A counterweight of stacked plates, 192 kg in all, hangs from a chain inside a robot's square column. Design the plate that closes the stack at top and bottom.

Origin: the chain's line. x runs across the column, y from side to side.

- Chain anchor: M16 shank at (0, 0), reaching 19 mm into the top plate.
- Two M16 tie rods at (0, ±100).
- Guide shoes held by M8 screws at (±17, ±156).
- Column walls at x = −114 and y = ±199. Guide bars stand 20 mm in from the y walls, at x = ±10.
- Flat bars cross the corners at x = −114, their inner faces on the line |x| + |y| = 245.
- A fixed cable tube, 76.1 mm across, stands at (85, 0).
- A gear unit limits x to +122.
- A fixed limit switch with a 4 mm range has its face at (114, −88), looking toward −x. It must sense the bottom plate's edge when the stack comes down too far, and must not be touched.

240 a year, two per machine.

Most of this plate's outline is clearance. I make it 212 × 350 mm, from x = −100 to +112, and cut each corner by 40 mm, which passes the corner bars with 7 mm to spare. The edge at x = +112 passes the limit switch at 2 mm, within its range. A 96 mm wide notch with a round end, centred on the cable tube, leaves 10 mm round it.

Mass is the purpose, so it is 20 mm S235, laser-cut. The top plate carries the whole stack from its middle to the two rods: 1,900 N × 200 / 4 = 95 N·m. Beside the notch and the anchor's hole 121 mm of width is left, so the stress is about 12 MPa.

The anchor's M16 and the four M8 holes are tapped straight into the plate. The bottom plate doesn't need the M16 thread, but keeping it makes both ends one part.

CAD program (CadQuery, mm):

```python
"""Weight end plate."""

import math
import cadquery as cq

FACING = 3  # milled off the seats of slewing ring and rails after welding; what stays beside a seat locates the part
LIFT_GUIDE_HEIGHT = 42
COLUMN_HALF = 205
LIFT_PAD_T = 15
PAD_T = LIFT_PAD_T - FACING
SADDLE_T = 20
BLOCK_SEAT = 2
SADDLE_X = -COLUMN_HALF - PAD_T - LIFT_GUIDE_HEIGHT + BLOCK_SEAT
CHAIN_X = SADDLE_X - SADDLE_T / 2
LIFT_CHAIN_PITCH = 15.875
LIFT_TEETH = 36
SPROCKET_R = round(LIFT_CHAIN_PITCH / 2 / math.sin(math.pi / LIFT_TEETH))
WEIGHT_X = CHAIN_X + 2 * SPROCKET_R
WEIGHT_XS = (-100, 112)
WEIGHT_W = 350
WEIGHT_CORNER = 40
WEIGHT_NOTCH = 96
WEIGHT_T = 20
SHOE_Y = 166
SHOE_HOLES = [(-17, -10), (17, -10)]
WEIGHT_HOLES = [(0, -100), (0, 100)]

result = (
    cq.Workplane("XY")
    .moveTo(sum(WEIGHT_XS) / 2, 0)
    .rect(WEIGHT_XS[1] - WEIGHT_XS[0], WEIGHT_W)
    .extrude(WEIGHT_T)
    .edges("|Z").chamfer(WEIGHT_CORNER)
    .edges("|Z").fillet(10)
    # passes the cable duct
    .moveTo(WEIGHT_NOTCH / 2 - WEIGHT_X, 0)
    .slot2D(2 * WEIGHT_NOTCH, WEIGHT_NOTCH)
    .cutBlind(WEIGHT_T)
    .pushPoints(WEIGHT_HOLES).circle(17.5 / 2).cutBlind(WEIGHT_T)
    .pushPoints([(0, 0)]).circle(16 / 2).cutBlind(WEIGHT_T)
    .pushPoints([(x, s * (SHOE_Y + y)) for x, y in SHOE_HOLES for s in (-1, 1)])
    .circle(8 / 2)
    .cutBlind(WEIGHT_T)
)
```
